This cover closes the floor base of a powered treatment chair. Datum: floor, centreline, front edge of the base. Sizes in mm.

- Base plate, 28 to 38 high: 621 wide from y 4.5 to 210.5, 327 wide to 399.5, 621 wide to 627.5, 275 wide to 845.5.
- Eight M5 lugs at height 56, faces leaning in 3°: x ±140 at y 4.6; x ±310.4 at y 112 and 515; x ±163.4 at y 315.
- Supports end at 82, ribs at 81.7; the tower cover above starts at 85.3 and hides x ±140, y 60 to 305, but is open over x ±120 from y 141 back, where the lift arm comes out.
- Through the top pass the lift tower (x ±80, y 86 to 275; higher up it reaches forward to y 74, and the cover is lowered over it) and a pin with a 16 head at y 160, drawn out to x 134.5, then lifted.
- A control box, 120 x 158 over its ears, lifts out at y 752. Its 170 x 180 hatch has M5 screws at x ±75, y 680 and 805.
- M16 cord gland at the rear, x 40, height 53.
- Shoes, mops, disinfectant; a foot may stand on the wings, over ribs.
- 200 a year.

The cover is a shallow tray, 630 x 850 mm and 60 mm deep, needed 200 times a year. That suits ABS sheet thermoformed over a one-sided tool and trimmed on a router.

The wall is 3 mm, which fills the space between the supports at 82 mm and the top at 85 mm, so a foot presses it down only 0.3 mm before the ribs carry it. The sides lean 3°: they leave the tool and lie flat on the lugs. At the top of the base plate they still clear it by about 0.8 mm. The rim is 25 mm over the floor and hides the plate's edge. Top edges are rounded to 7 mm.

A 230 x 222 mm opening passes the tower. A cross slot, 271 x 26 mm, lets the pin out sideways. The tower cover hides the slot's ends and the front of the tower's opening. From y 141 back the opening lies under the lift arm and can be seen from behind. The hatch opening is 130 x 166 mm: the box passes, and a lip remains under the hatch. Screw holes are 6.6 mm for M5, which allows for the spread of a formed part. The cord gland's hole is 16.3 mm, since 16 mm, the size of its M16 thread, leaves no play.

CAD program (FreeCAD, mm):

```python
"""Base cover, built with its rim on z = 0, which is 25 over the floor; the heights among the constants are from the floor."""

import math

import FreeCAD as App
import Part
from FreeCAD import Vector

Z = Vector(0, 0, 1)
SIDES = (-1, 1)
DRAFT = 3  # of thermoformed covers
BASE_COVER_WALL = 3


def aim(at, way):
    """A point, with the direction out of the part there."""
    return Vector(*at), Vector(*way).normalize()


def lean(height, angle=DRAFT):
    return height * math.tan(math.radians(angle))


def both_sides(half):
    """The corners of a symmetric outline from those of its +x half."""
    return [*half, *[(-c[0], *c[1:]) for c in reversed(half) if c[0]]]


def outline(corners, inset=0, z=0):
    """A closed wire at height z through square (x, y, radius) corners, given anticlockwise, moved inward by inset."""
    points = [Vector(x, y, z) for x, y, _ in corners]
    arcs = []
    for k, point in enumerate(points):
        u = (point - points[k - 1]).normalize()
        v = (points[(k + 1) % len(points)] - point).normalize()
        radius = corners[k][2] - inset * math.copysign(1, u.cross(v).z)
        corner = point + (Z.cross(u) + Z.cross(v)) * inset
        centre = corner + (v - u) * radius
        middle = centre + (u - v) * (radius / math.sqrt(2))
        arcs.append((corner - u * radius, middle, corner + v * radius))
    edges = []
    for k, (start, middle, end) in enumerate(arcs):
        edges.append(Part.Arc(start, middle, end).toShape())
        edges.append(Part.LineSegment(end, arcs[(k + 1) % len(arcs)][0]).toShape())
    return Part.Wire(edges)


def drill(places, d, depth, skip=0):
    """Cutters for holes into the part at each place, from skip under it."""
    rim = Vector(0, 0, BASE_RIM)
    return [Part.makeCylinder(d / 2, depth, at - rim - way * skip, way * -1) for at, way in places]


def tub(corners, depth, edge, inset):
    """The drafted body of a formed cover with its rim on z = 0, inset under its skin."""
    bottom = -1 if inset else 0  # the hollow runs on past the rim
    top = depth - inset
    wires = [outline(corners, inset + lean(z), z) for z in (bottom, top)]
    body = Part.makeLoft(wires, True, True)
    return body.makeFillet(edge - inset, [e for e in body.Edges if e.CenterOfMass.z > top - 0.01])


BASE_HALF, WAIST_HALF, TAIL_HALF = 315, 168, 142
BASE_STEPS = (0, 215, 395, 632, 850)  # front, end of the front wing, rear wing, tail
BASE_RIM, BASE_TOP = 25, 85
CHEEK_X = 75
LIFT_FOOT = (160, 76)
CORD_GRIP = aim((40, BASE_STEPS[-1] - lean(28), BASE_RIM + 28), (0, 1, lean(1)))
TOWER_HALF = 140
HATCH_Y, HATCH_HALF, HATCH_LAP, HATCH = (660, 840), 85, (20, 7), 1.5
HATCH_SCREWS = [aim((s * CHEEK_X, y, BASE_TOP + HATCH), (0, 0, 1)) for s in SIDES for y in (680, 805)]
CAP_Z = 56
BASE_SCREWS = [
    *[aim((x, lean(CAP_Z - BASE_RIM), CAP_Z), (0, -1, lean(1))) for x in (-140, 140)],
    *[aim((s * (x - lean(CAP_Z - BASE_RIM)), y, CAP_Z), (s, 0, lean(1))) for s in SIDES for x, y in ((BASE_HALF, 112), (WAIST_HALF, 315), (BASE_HALF, 515))],
]


def base_plan():
    y0, y1, y2, y3, y4 = BASE_STEPS
    return both_sides([(BASE_HALF, y0, 16), (BASE_HALF, y1, 16), (WAIST_HALF, y1, 10), (WAIST_HALF, y2, 10), (BASE_HALF, y2, 16), (BASE_HALF, y3, 16), (TAIL_HALF, y3, 10), (TAIL_HALF, y4, 16)])


def hatch_outline(side=0, end=0):
    return outline(both_sides([(HATCH_HALF - side, HATCH_Y[0] + end, 10), (HATCH_HALF - side, HATCH_Y[1] - end, 10)]))


def rounded_rectangle(width, length, radius, y):
    """A rounded rectangle centred on (0, y)."""
    return outline(both_sides([(width / 2, y - length / 2, radius), (width / 2, y + length / 2, radius)]))


def base_cover_body(inset):
    return tub(base_plan(), BASE_TOP - BASE_RIM, 7, inset)


cover = base_cover_body(0).cut(base_cover_body(BASE_COVER_WALL))
openings = [
    rounded_rectangle(230, 222, 12, 184),
    rounded_rectangle(2 * TOWER_HALF - 9, 26, 6, LIFT_FOOT[0]),  # the actuator's pin comes out here, under the tower cover
    hatch_outline(*HATCH_LAP),
]
for opening in openings:
    cover = cover.cut(Part.Face(opening).extrude(Vector(0, 0, BASE_TOP)))
for hole in drill(BASE_SCREWS + HATCH_SCREWS, 6.6, 8, -2):
    cover = cover.cut(hole)
for hole in drill([CORD_GRIP], 16.3, 8, -2):  # clears the gland's M16 thread
    cover = cover.cut(hole)

result = cover
Part.show(result)
```
